- This part hangs under a drone's hub. A battery pack of up to 135 x 50 x 40 mm and 0.6 kg lies on it, and 1.5 kg of payload is slung beneath.
- Four round posts come down to its upper face, tapped M3, at x = ±35.5 and y = ±70 mm from its centre (y fore and aft).
- Two straps, 20 to 25 mm wide, go round the pack. Each must be able to shift 20 mm fore and aft, to balance the aircraft.
- Small payload items are tied on with cable ties at various places.
- Steady load 21 N, with 2 g jolts. Steady sag no more than 2 mm.
- Outdoors, -10 to 45 °C. Low mass matters.
- Needed: 3,000 a year.

Stiffness over a 140 mm span decides this plate. It is routed from 1.5 mm carbon-epoxy sheet, listed by the shop under phenolic laminate, at 80 x 150 mm.

Four strap slots are 48 mm long, so a 25 mm strap can shift 23 mm. Their inner edges are 64.6 mm apart, which clears the 50 mm pack, and 4.3 mm of material stays outside them. Fourteen tie slots, 9 x 3 mm, are spread over the length.

The slots leave 55 mm of width at the narrowest rows. Taking that all along, with the load at mid-span, the sag is 21 × 140³ / (48 × 45,000 × 15.5) = 1.7 mm. A pack spreads the load and sags it less. Stress at the centre under 2 g is about 63 MPa, against the sheet's 500 MPa.

Holes of 3.2 mm locate the M3 screws.

CAD program (CadQuery, mm):

```python
"""Battery tray."""

import cadquery as cq

PLATE = 1.5  # thickness of the carbon-epoxy sheet
CORNER_R = 1.2  # inside corners of routed plates
M3_CLOSE = 3.2
STRAP_SLOT_X, STRAP_SLOT_W = 34, 3.4
TIE_SLOT = (9, 3)
DECK_TIES = ((23, 0), (20, 17), (20, -17))
TRAY_W, TRAY_L, TRAY_R = 80, 150, 3
TRAY_POST = (35.5, 70)
TRAY_STRAP_Y, TRAY_STRAP_L = 32.5, 48
TRAY_TIES = (*DECK_TIES, (20, 37), (20, -37), (20, 57), (20, -57))


def corners(x, y):
    return [(x, y), (-x, y), (-x, -y), (x, -y)]


def rounded_plates(points, width, length, radius):
    return (
        cq.Workplane("XY")
        .pushPoints(points)
        .rect(width, length)
        .extrude(PLATE)
        .edges("|Z")
        .fillet(radius)
    )


strap_slots = rounded_plates(
    corners(STRAP_SLOT_X, TRAY_STRAP_Y), STRAP_SLOT_W, TRAY_STRAP_L, CORNER_R
)
tie_slots = rounded_plates(
    [(way * x, y) for x, y in TRAY_TIES for way in (1, -1)], *TIE_SLOT, CORNER_R
)

tray = (
    rounded_plates([(0, 0)], TRAY_W, TRAY_L, TRAY_R)
    .cut(strap_slots)
    .cut(tie_slots)
    .faces(">Z")
    .workplane(origin=(0, 0, PLATE))
    .pushPoints(corners(*TRAY_POST))
    .hole(M3_CLOSE)
)

result = tray
```
